This is the right side of a small tracked robot's hull. It carries the running gear and ties the cross panels together. Positions are (x forward, z above the floor) in mm, on its outer face.

- M6 wheel axles: (-46, 23), (18, 23), (82, 23), (128.5, 67). A fifth at x 18.5 adjusts from z 97 to 116.
- Gear motor: 7 mm boss at (-111, 29.7), M3 screws 8.5 either side in x.
- M3 guard posts: (-25, 47.5), (60, 47.5), (38.5, 78). The first two also hold the floor tray's flange.
- M3 panel screws: (-114, 99), (-66, 99), (-114.5, 54), (-99.6, 68.9), (117.5, 99.5), (130, 99.5), (143, 73), (143, 96), (84.5, 110.5), (71, 126.6).
- Deck rests at z 145: M3 at x -42 and 57, 9 inboard.
- Wing strut rests at z 109: M3 at x -119.5 and -105.5, 9 inboard.
- Load: 15 N weight and 21 N track pull, 24 outboard.
- Keep 10 mm off the floor.
- 1,000 a year; handled by children.

Nearly everything here is a hole in one plane, so the wall is a flat sheet: 5052-H32, 1.5 mm, laser cut. The laser places the axles and the motor in one set-up, and at 1,000 a year no press tool is needed.

The deck and the strut want level seats at two heights. I fold a flange inward for each, 16 mm deep at z 145 and 19 mm at z 109, which also stiffens the upper edges. The deck's flange has 4.2 mm holes for clinch nuts, since no spanner reaches them once the deck is on.

The adjustable axle gets an upright slot of 25.4 x 6.4 mm. The holes for the ten panel screws are 3.6 mm, to take up the error of the panels' bends. Guard posts and motor screws get 3.4 mm.

The lower edge dips to z 13 round each road axle, which leaves 6.8 mm of metal under the hole, and rises to 22 between them. Four windows are cut in the face. The edges are brushed for children's hands, then the wall is anodised.

The model, in CadQuery:

```python
"""Right wall, drawn lying flat: x is forward, y is the height above the floor, z = 0 is the outer face and the flanges fold to -z."""

import math
import cadquery as cq

SIDES = (-1, 1)  # right, left
SHEET = 1.5  # blue hull sheet; every inside bend radius is one thickness
FOLD = 2 * SHEET
M3_HOLE = 3.4
M6_HOLE = 6.4
M3_WIDE = 3.6
CLINCH_HOLE = 4.2
HULL_HALF = 70
DECK_Z, DECK_X, DECK_LIP = 145, (-50, 66), 16
DECK_SCREWS = [(x, s * 61) for s in SIDES for x in (-42, 57)]
LEDGE_Z, LEDGE_X, LEDGE_LIP = 109, (-128, -49), 19
SHELF_SCREWS = (-114, -66)
SHELF_DROP = 8.5
SLOPE_FOOT = (100.5, 109.6)
SLOPE_ANGLE = 50
SLOPE_SCREWS = (11, 32)
SLOPE_DROP = 11.7
NOSE_Z = 107.5
NOSE_SCREWS = (117.5, 130)
NOSE_DROP = 8
FRONT_X, FRONT_Z, FRONT_SCREWS, FRONT_DROP = 151.5, (62, 105), (73, 96), 8.5
TAIL_FOOT = (-124, 56.5)
TAIL_ANGLE = 45
TAIL_SCREWS = (5, 26)
TAIL_DROP = 8.5
GUARD_POSTS = [(-25, 47.5), (60, 47.5), (38.5, 78)]
STRUT_FOOT_X = -112.5
STRUT_SCREW_Y, STRUT_SCREW_PITCH = 61, 14
KNUCKLE_R, GROUSER = 1.75, 2.75  # a track link's reach from its pin's axis: to the wheel, to the floor
WHEEL_D = 37
ROAD_Z = WHEEL_D / 2 + KNUCKLE_R + GROUSER
ROAD_WHEELS = [(-46 + 64 * k, ROAD_Z) for k in range(3)]
FRONT_IDLER, TOP_IDLER, TENSION_SLOT = (128.5, 67), (18.5, 111.5), (97, 116)
SPROCKET = (-111, 29.7)
MOTOR_PITCH = 17


def pitched(x, y, z, degrees):
    """A frame whose x rises by so many degrees."""
    return cq.Location((x, y, z), (0, 1, 0), -degrees)


FLIP = cq.Location((0, 0, 0), (1, 0, 0), 180)
SHELF = cq.Location((0, 0, LEDGE_Z - SHEET))
SLOPE = pitched(SLOPE_FOOT[0], 0, SLOPE_FOOT[1], 180 - SLOPE_ANGLE) * FLIP
NOSE = cq.Location((0, 0, NOSE_Z))
FRONT = cq.Location(cq.Plane((FRONT_X, 0, 0), (0, 0, 1), (1, 0, 0)))
TAIL = pitched(TAIL_FOOT[0], 0, TAIL_FOOT[1], TAIL_ANGLE)


def in_wall(panel, spots, drop):
    """Where the screws of a cross panel's flange pass the side wall: (x, z)."""
    places = [(panel * cq.Location((spot, 0, -drop))).toTuple()[0] for spot in spots]
    return [(place[0], place[2]) for place in places]


PANEL_SCREWS = {
    "shelf": in_wall(SHELF, SHELF_SCREWS, SHELF_DROP),
    "tail": in_wall(TAIL, TAIL_SCREWS, TAIL_DROP),
    "nose": in_wall(NOSE, NOSE_SCREWS, NOSE_DROP),
    "front": in_wall(FRONT, FRONT_SCREWS, FRONT_DROP),
    "slope": in_wall(SLOPE, SLOPE_SCREWS, SLOPE_DROP),
    "tray": GUARD_POSTS[:2],
}
FOOT_BOLTS = [(STRUT_FOOT_X + i * STRUT_SCREW_PITCH / 2, s * STRUT_SCREW_Y) for s in SIDES for i in SIDES]
MOTOR_SCREWS = [(SPROCKET[0] + i * MOTOR_PITCH / 2, SPROCKET[1]) for i in SIDES]


def outline(*corners, radius=0, plane="XY"):
    """A polygon with rounded corners; a third number is that corner's own radius."""
    points = [cq.Vector(*c[:2]) for c in corners]
    radii = [c[2] if len(c) > 2 else radius for c in corners]
    shape = cq.Workplane(plane)
    for i, (corner, r) in enumerate(zip(points, radii)):
        back = (points[i - 1] - corner).normalized()
        ahead = (points[(i + 1) % len(points)] - corner).normalized()
        half = back.getAngle(ahead) / 2
        start = corner + back * (r / math.tan(half))
        shape = shape.lineTo(start.x, start.y) if i else shape.moveTo(start.x, start.y)
        if r:
            middle = corner + (back + ahead).normalized() * (r / math.sin(half) - r)
            end = corner + ahead * (r / math.tan(half))
            shape = shape.threePointArc((middle.x, middle.y), (end.x, end.y))
    return shape.close()


def bend(x0, x1, y):
    """A bend along the wall's upper edge at height y, folding to -z."""
    return (
        cq.Workplane("XZ", origin=(0, y, 0))
        .moveTo(x0, -SHEET)
        .rect(x1 - x0, SHEET, centered=False)
        .revolve(90, (x1, -FOLD), (x0, -FOLD))
    )


def lip(x0, x1, height, depth, radius=2):
    """A plain flange, from the end of its bend."""
    outer = cq.Plane((0, height, 0), (1, 0, 0), (0, 1, 0))  # its y runs to -z
    corners = (x0, FOLD), (x1, FOLD), (x1, depth, radius), (x0, depth, radius)
    return outline(*corners, plane=outer).extrude(-SHEET)


def make_right_wall():
    ledge, deck = LEDGE_Z - FOLD, DECK_Z - FOLD
    scallops = [(x + dx, z, 6) for x, _ in ROAD_WHEELS[::-1] for dx, z in ((20, 22), (12, 13), (-12, 13), (-20, 22))][1:]  # lower edge
    wall = outline(
        (LEDGE_X[0], ledge, 0), (LEDGE_X[1], ledge, 0), (LEDGE_X[1], ledge - 2, 0.8), (-45, ledge - 2), (-35, 116), (DECK_X[0], 137), (DECK_X[0], deck, 0),
        (DECK_X[1], deck, 0), (98, 104), (149, 104), (149, FRONT_Z[0]), (120, 33), (104, 33, 6), *scallops,
        (-90, 22, 6), (-98, 13, 6), (LEDGE_X[0], 13, 14), (LEDGE_X[0], 52.5, 4), (-99, 81.5), (LEDGE_X[0], 94, 3), radius=2,
    ).extrude(-SHEET)
    windows = [
        outline((27, 130, 0.8), (61, 130), (73, 114), (48, 116), radius=1.5),
        outline((-72, 55), (-57, 84), (28, 84), (31, 72), (31, 55), radius=3),
        outline((52, 84), (97, 84), (97, 74), (86, 54), (46, 54), (46, 70), radius=2),
        outline((-90, 92), (-64, 92), (-89, 77), (-83, 86), radius=0.8),
    ]
    for window in windows:
        wall = wall.cut(window.extrude(-SHEET))
    slot = (
        cq.Workplane("XY")
        .center(TOP_IDLER[0], sum(TENSION_SLOT) / 2)
        .slot2D(TENSION_SLOT[1] - TENSION_SLOT[0] + M6_HOLE, M6_HOLE, 90)
        .extrude(-SHEET)
    )
    wall = (
        wall.cut(slot)
        .pushPoints([*ROAD_WHEELS, FRONT_IDLER]).hole(M6_HOLE)
        .pushPoints([SPROCKET]).hole(7.4)  # the gear motor's 7 mm boss
        .pushPoints([*MOTOR_SCREWS, GUARD_POSTS[2], *PANEL_SCREWS["tray"]]).hole(M3_HOLE)
        .pushPoints([spot for name, spots in PANEL_SCREWS.items() if name != "tray" for spot in spots]).hole(M3_WIDE)
    )
    ledge_lip = (
        lip(*LEDGE_X, LEDGE_Z, LEDGE_LIP)
        .pushPoints([(x, HULL_HALF + y) for x, y in FOOT_BOLTS[:2]])
        .hole(M3_WIDE)
    )
    deck_lip = (
        lip(*DECK_X, DECK_Z, DECK_LIP)
        .pushPoints([(x, HULL_HALF + y) for x, y in DECK_SCREWS[:2]])
        .hole(CLINCH_HOLE)
    )
    return (
        wall.union(bend(*LEDGE_X, ledge))
        .union(ledge_lip)
        .union(bend(*DECK_X, deck))
        .union(deck_lip)
    )


result = make_right_wall()
```
